On a server power supply, a toothed strap stands out of the face beside the mains inlet. This part ties the cord to it, so that a tug can't pull the plug out.

- Strap: 5.2 x 1.5 mm, with teeth on the side toward the cord: pitch 2 mm, 0.7 mm deep, 3.4 mm wide, their flat faces stopping outward motion.
- Cord: 7 to 10 mm thick, with a plug body over 18 mm wide; parallel with the strap, axes 18 mm apart. The strap swivels and can bend 5 mm toward the cord.
- Load: 50 N outward along the cord.
- Use: pushed up to the plug by hand, stays there, and is freed by a finger. The cord goes in from the side, and is taken out again without tools.
- Surroundings: warm exhaust air; flame-retardant material required.
- 100,000 a year.

The part has to flex in two places, at the pawl and at the ring, so it is moulded in one piece from flame-retardant nylon, PA6 V0.

A slider surrounds the strap. Its pawl, about 1.3 mm thick, drops a tooth into the strap's teeth. The tooth is ramped on one side, so it clicks along toward the plug and locks the other way. At 50 N its root, 2.8 x 1.6 mm, sees about 11 MPa in shear. The pawl stands 3.3 mm out beside the strap and nearly 5 mm past the slider, where a finger can press it away.

The ring's centre is 14 mm below the strap; the strap bends the remaining 4 mm. The ring is a 0.9 mm band that opens for the cord; at least 12.6 mm wide inside, it stays loose on it and stops the plug's body. Its free end runs between an inner guide and an outer jaw, whose hook takes one of three teeth by 0.85 mm. A lug on the band helps the thumb close it.

The mould parts across the middle of the ring, with 0.6° of draft both ways.

The part in CadQuery (millimetres):

```python
"""Cord clamp. A slider with a pawl, a saddle, and a split ring for the cord; z runs outward along the strap."""

import math
import cadquery as cq

GAP = 0.1
STRAP_B = 5.2
TOOTH_H = 0.7
TOOTH_B = 3.4
SLIDER_L = 10.5
SADDLE_L = 14.5
RING_L = 12
RING_AT, BAND_R, NECK_X = (1.8, -14), (7.1, 8), (-4.8, 8.8)
GUIDE_R, JAW_R, JAW_END, JAW_ROOT = (5.5, 6.7), (9.6, 10.8), -6, 64  # the band's end runs between a guide and a hooked jaw; radii and degrees
RATCHET, RATCHET_R, HOOK_R, UNDERCUT = (7, -12, -31), 9.2, 8.35, 2  # degrees of the band's teeth, and the tips of teeth and hook
PAWL_X, PAWL_TIP = (-5.9, STRAP_B / 2), 10  # the pawl stands out beside the strap, where a finger presses it away
PAWL_T = 1.3
PAWL_ROOT = -4.3
PAWL_TOOTH = 5
PAWL_ROOM = 3.8
TUNNEL_H = 1.7
DRAFT = 0.6


def span(u, v, radius=0):
    """Rectangle between two values of each coordinate."""
    sketch = cq.Sketch().push([(sum(u) / 2, sum(v) / 2)]).rect(abs(u[1] - u[0]), abs(v[1] - v[0])).reset()
    return sketch.vertices().fillet(radius).reset() if radius else sketch


def flared(u, v, height, radius=0):
    """Block on a span that widens by the draft as it rises."""
    grow = height * math.tan(math.radians(DRAFT))
    top = span((u[0] - grow, u[1] + grow), (v[0] - grow, v[1] + grow), radius + grow if radius else 0)
    return cq.Workplane("XY").placeSketch(span(u, v, radius), top.moved(cq.Location((0, 0, height)))).loft()


def polar(r, angle):
    return r * math.cos(math.radians(angle)), r * math.sin(math.radians(angle))


def plate(*points):
    """Thin polygon with its top at z = 0."""
    return cq.Workplane("XY").polyline(points).close().extrude(-1)


def sector(radii, start, end):
    """Part of a ring, anticlockwise between two angles."""
    inner, outer = radii
    middle = (start + end) / 2
    return (
        cq.Workplane("XY")
        .moveTo(*polar(inner, start))
        .lineTo(*polar(outer, start))
        .threePointArc(polar(outer, middle), polar(outer, end))
        .lineTo(*polar(inner, end))
        .threePointArc(polar(inner, middle), polar(inner, start))
        .close()
        .extrude(-1)
    )


def tunnel():
    """The strap's way through the clamp, narrowest at the pawl's tooth."""
    width = STRAP_B + 0.4
    half = flared((-width / 2, width / 2), (-TUNNEL_H / 2, TUNNEL_H / 2), SADDLE_L)
    return half.mirror("XY", union=True).translate((0, 0, PAWL_TOOTH))


def pawl_room():
    """The gaps round the pawl, and the room that it bends into."""
    room = flared((PAWL_X[0] - 0.5, PAWL_X[1] + 0.5), (-PAWL_ROOM, 0), SADDLE_L)
    return room.translate((0, 0, PAWL_ROOT))


def cord_ring():
    """A band whose toothed end is held against the jaw's hook by the guide inside it."""
    outer, first, top, (left, right) = BAND_R[1], RATCHET[0], -RING_AT[1] - 2.5, [x - RING_AT[0] for x in NECK_X]
    ring = (
        plate((left, BAND_R[0]), (right, BAND_R[0]), (right, top), (left, top))  # neck
        .cut(sector((BAND_R[0], JAW_R[0]), JAW_END, JAW_ROOT))
        .union(sector((GUIDE_R[0], outer), JAW_ROOT, JAW_ROOT + 20))
        .union(sector(GUIDE_R, RATCHET[-1], JAW_ROOT))
        .union(sector(JAW_R, JAW_END, JAW_ROOT))
        .union(plate(polar(JAW_R[0], JAW_END), polar(JAW_R[0] + 0.4, JAW_END), polar(JAW_R[0] + 0.4, first - 3 * UNDERCUT),
                     polar(HOOK_R, first - UNDERCUT), polar(HOOK_R, first - 2.5 * UNDERCUT)))
        .union(sector(BAND_R, JAW_ROOT, 360 + first + 13))
    )
    for angle in RATCHET:
        ring = ring.union(plate(polar(outer - 0.3, angle + 1), polar(RATCHET_R, angle - UNDERCUT),
                                polar(RATCHET_R, angle + 1), polar(outer - 0.3, angle + 12)))
    return ring.union(sector((BAND_R[0], JAW_R[0]), RATCHET[-1] - 28, RATCHET[-1] - 19))  # thumb lug


floor, left = -TUNNEL_H / 2, NECK_X[0] - RING_AT[0]

clamp = cord_ring().translate((*RING_AT, 0)).faces(">Z").extrude(RING_L / 2, taper=DRAFT, combine=False)

# gusset at the band's root
gusset = (
    cq.Workplane("XY", origin=(*RING_AT, 0))
    .polyline([(left, BAND_R[1]), (left, BAND_R[1] / 2), (left / 2, BAND_R[0] - 0.5), (0, BAND_R[1])])
    .close()
    .extrude(RING_L / 2, taper=DRAFT)
)
clamp = clamp.union(gusset)

# slider
body = (
    cq.Sketch()
    .polygon([(-7.5, -PAWL_ROOM - 1.1), (5, -PAWL_ROOM - 1.1), (5, -2.6), (3.6, 3), (-7.5, 3), (-7.5, -PAWL_ROOM - 1.1)])
    .vertices(">Y")
    .fillet(0.6)
)
clamp = clamp.union(cq.Workplane("XY").placeSketch(body).extrude(SLIDER_L / 2, taper=DRAFT))

# coring
for u, v in (
    ((-6.2, -4.2), (-0.6, 1.6)),
    ((4.4, 7.4), (-4.3, -3.2)),
    ((-3.6, -1), (-6.4, -5)),
):
    clamp = clamp.cut(flared(u, v, RING_L / 2, 0.5))

saddle = cq.Workplane("XY").placeSketch(span((-9.8, 9), (-3.1, -1.5), 0.4)).extrude(SADDLE_L / 2, taper=DRAFT)
clamp = clamp.union(saddle).mirror("XY", union=True)

clamp = clamp.cut(pawl_room())
pawl = (
    cq.Workplane("XY", origin=(0, 0, PAWL_ROOT))
    .placeSketch(span(PAWL_X, (floor - PAWL_T - GAP, floor + 3 * GAP)))
    .extrude(PAWL_TIP - PAWL_ROOT, taper=DRAFT)
)
clamp = clamp.union(pawl).cut(tunnel())

tooth = (
    cq.Workplane("YZ", origin=(0, floor, PAWL_TOOTH))
    .polyline([(-0.2, 0), (-0.2, -1.6), (-0.05, -1.6), (TOOTH_H, -0.3), (TOOTH_H, 0)])
    .close()
    .extrude(TOOTH_B / 2 - 3 * GAP, both=True)
)
clamp = clamp.union(tooth)

result = clamp
```
